- Supports the free end of a gearmotor's shaft, beyond the 13-tooth pinion that drives a hammer arm.
- Datum: the shaft's axis, u forward toward the arm's pivot; x along the shaft from the robot's centre plane.
- A 6002 bearing, 32 × 9, sits on the shaft from x 83.4 to x 92.4. It must float endways.
- The support is a pair of Ø12 posts in line, at u 41.5, with one M6 screw through both, tightened to 8 N m. This part is clamped between their ends; the posts are cut to suit it.
- The motor slides ±1.5 mm along u to tension the chain.
- The chain pulls toward +u with 1.28 kN at worst, of which up to 900 N comes here.
- The chain's clip reaches x 79.8. Floor and lid are 35 mm below and above the axis.
- One a year.

The pull points from the shaft straight at the posts, so a flat link between the two carries it in plain compression. It is milled from 6061-T6 plate, 10 mm thick, which covers the 9 mm bearing and stays 3 mm clear of the chain's clip.

The boss is 40 mm across, 4 mm of metal round the bearing. Friction between the posts holds the link in place: 8 N m on M6 gives about 6.7 kN, and two faces at 0.15 hold 2 kN. The seat is bored to 32.02 mm with a lead-in at each end, so the outer ring can slide and the shaft is not preloaded.

The eye at the posts is 18 mm wide, joined to the boss by straight tangents. Its hole is a 6.6 mm slot with 1.5 mm of travel each way: loosen one screw, and the stay follows the motor.

The part in CadQuery (millimetres):

```python
"""Pinion stay. The origin is on the shaft's axis at x 83; X points away from the posts, against u, and Z along x."""

import math
import cadquery as cq

NOTCH_Y = -72
CLEAR = {3: 3.4, 4: 4.5, 5: 5.5, 6: 6.6, 8: 9, 10: 11}
LEAD_IN = 0.5
CHAIN_P = 9.525
PINION_N = 13
WHEEL_N = 18
ARM_CHAIN = (WHEEL_N, PINION_N, 44)


def pitch_r(teeth):
    return CHAIN_P / 2 / math.sin(math.pi / teeth)


def chain_centres(n1, n2, links):
    """Centre distance of two sprockets in a chain of so many links."""
    centres, dr = links * CHAIN_P / 2, pitch_r(n1) - pitch_r(n2)
    for _ in range(12):
        runs = 2 * math.sqrt(centres**2 - dr**2) / CHAIN_P
        wraps = (n1 + n2) / 2 + (n1 - n2) * math.asin(dr / centres) / math.pi
        centres += (links - runs - wraps) * CHAIN_P / 2
    return centres


ARM_CENTRES = chain_centres(*ARM_CHAIN)
MOTOR_TRAVEL = 1.5
PLATE = 12  # thickness of the robot's frame plates
BEARING = (32, 9, 20.4)
BEARING_SEAT = BEARING[0] + 0.02
PIVOT_Y = -160
CROSS_Y = NOTCH_Y + PLATE / 2
STAY_T = 10
STAY_BOSS = 40
STAY_EYE = 18
ARM_MOTOR_Y = PIVOT_Y + ARM_CENTRES

STAY_EYE_AT = (CROSS_Y - ARM_MOTOR_Y, 0)

slant = math.pi / 2 + math.asin((STAY_EYE - STAY_BOSS) / 2 / STAY_EYE_AT[0])
c, s = math.cos(slant), math.sin(slant)
boss_r, eye_r, eye_x = STAY_BOSS / 2, STAY_EYE / 2, STAY_EYE_AT[0]

stay = (
    cq.Workplane("XY")
    .moveTo(boss_r * c, -boss_r * s)
    .threePointArc((boss_r, 0), (boss_r * c, boss_r * s))
    .lineTo(eye_x + eye_r * c, eye_r * s)
    .threePointArc((eye_x - eye_r, 0), (eye_x + eye_r * c, -eye_r * s))
    .close()
    .extrude(STAY_T)
)

# a through bore with a lead-in at each end
stay = (
    stay.faces(">Z")
    .workplane(origin=(0, 0, 0))
    .hole(BEARING_SEAT)
    .edges(cq.selectors.RadiusNthSelector(1))
    .chamfer(LEAD_IN)
)

stay = (
    stay.faces(">Z")
    .workplane(origin=(0, 0, 0))
    .pushPoints([STAY_EYE_AT])
    .slot2D(2 * MOTOR_TRAVEL + CLEAR[6], CLEAR[6])
    .cutThruAll()
)

result = stay
```
